The lower end of a servo's output shaft needs a bearing in the plastic gear deck. Take the deck's top as zero.

The deck has a recess 4.2 mm wide and 0.6 deep, then a 2.98 mm hole down to -2.5, where a position sensor begins. The shaft's journal is 1.6 mm. A 2.4 mm flange on the shaft lies between -0.3 and 0 and presses down on the bearing when the arm is pushed.

The shaft swings back and forth at up to 91 rpm. At stall it loads the bearing with up to 57 N sideways. Grease is applied once. Side play feeds into the gear mesh, so keep it near 0.01 mm. Unit cost matters; yearly need 30,000.

With 57 N on a 1.6 mm journal over 2.0 mm of bore, the pressure is 57 / 3.2 = 18 MPa at low speed. Greased phosphor bronze carries that, and costs less than a ball bearing.

The bush is 2.1 mm long, from -0.3 to -2.4, so it ends 0.1 mm above the sensor. Its 3.0 mm outside is 0.02 mm tight in the deck. A 4.0 × 0.3 mm flange seats on the recess floor, which sets the height and spreads the shaft's thrust over the plastic.

It is turned, drilled and parted in one holding, then reamed to 1.61 mm for 0.01 mm of play. A 0.15 mm chamfer leads it into the deck, and a 0.1 mm one at the bore's mouth clears the corner under the shaft's flange.

The model, in CadQuery:

```python
"""Shaft bush. Its origin is the middle of its lower end, 2.4 mm below the deck's top; the flange is up."""

import cadquery as cq

LEAD_IN = 0.15
SLIDE_PLAY = 0.01
EDGE_BREAK = 0.1
SHAFT_LOWER_D = 1.6
BUSH_D = 3.0
BUSH_L = 2.1
BUSH_FLANGE = (4.0, 0.3)

bush = (
    cq.Workplane("XY")
    .circle(BUSH_D / 2)
    .extrude(BUSH_L)
    .faces("<Z")
    .edges()
    .chamfer(LEAD_IN)
    .faces(">Z")
    .workplane()
    .circle(BUSH_FLANGE[0] / 2)
    .extrude(-BUSH_FLANGE[1])
    .faces(">Z")
    .workplane()
    .hole(SHAFT_LOWER_D + SLIDE_PLAY)
    .faces(">Z")
    .edges(cq.selectors.RadiusNthSelector(0))
    .chamfer(EDGE_BREAK)
)

result = bush
```
